Two toothed belts in a robot's wrist each link a motor to a parallel shaft at equal speed. All four shaft ends are alike and take the same pulley.

- Belts: HTD, 3 mm pitch, 6 mm wide. One has 78 teeth on shafts 81 mm apart, the other 106 teeth at 123 mm.
- Shaft end: 8 mm in diameter and 8 mm long, from a collar 10.4 mm across.
- A 2 mm wide key stands 0.8 mm above the shaft.
- An M3 screw in the shaft's end holds a flat washer, 26 mm across, against the pulley's outer face.
- From collar to washer there is room for 9 mm.
- Torque: 0.32 N m continuous, 0.96 N m peak, reversing.
- Speed: up to 6,600 rpm.
- Belt dust must be kept low, since the robot works in cleanrooms.

Volume: 1,600 a year.

Equal pulleys at these centres need (78 × 3 − 2 × 81)/3 = 24 teeth; the longer belt gives the same. The pitch diameter is 22.9 mm, so peak torque pulls the belt with 0.96/0.01146 = 84 N.

The pulley has one flange of its own, 26 mm across and 1.2 mm thick, beside the collar. The washer is the other. The open end lets the cutter run out and the belt slide on. Between the flanges 7.1 mm is free for the 6 mm belt, so it need not scrape both sides.

The length is 8.3 mm, 0.3 mm more than the shaft end, so the screw clamps the pulley and not the shaft. A keyway 2 mm wide takes the torque in a bore of 8.04 mm.

6061-T6 bar keeps the inertia low. The blank is turned and reamed, the grooves are milled and the keyway broached. Tumbling rounds edges that would cut the belt, and anodising hardens the teeth.

CAD program (CadQuery, mm):

```python
"""Pulley."""

import math
import cadquery as cq

BELT_PITCH = 3
PULLEY_TEETH = 24
PULLEY_FLANGE = (26, 1.2)
PULLEY_LENGTH = 8.3
PITCH_R = PULLEY_TEETH * BELT_PITCH / (2 * math.pi)
PULLEY_R, GROOVE = PITCH_R - 0.38, (2, 1.28)  # HTD 3M: over the teeth; width and depth of a groove
KEY, KEYWAY_TO = (2, 6), 5  # DIN 6885, square

pulley = (
    cq.Workplane("XY")
    .circle(PULLEY_FLANGE[0] / 2)
    .extrude(PULLEY_FLANGE[1])
    .faces(">Z")
    .workplane()
    .circle(PULLEY_R)
    .extrude(PULLEY_LENGTH - PULLEY_FLANGE[1])
    .faces(">Z")
    .workplane()
    .hole(2 * 4.02)
    .faces("<Z")
    .edges(cq.selectors.RadiusNthSelector(0))
    .chamfer(0.3)
)

grooves = (
    cq.Workplane("XY", origin=(0, 0, PULLEY_FLANGE[1]))
    .polarArray(PULLEY_R - GROOVE[1] + GROOVE[0] / 2 + 1, 180 / PULLEY_TEETH, 360, PULLEY_TEETH)
    .slot2D(2 + GROOVE[0], GROOVE[0])
    .extrude(PULLEY_LENGTH)
)
keyway = cq.Workplane("XY").box(KEYWAY_TO, KEY[0], PULLEY_LENGTH, centered=(False, True, False))

result = pulley.cut(grooves).cut(keyway)
```
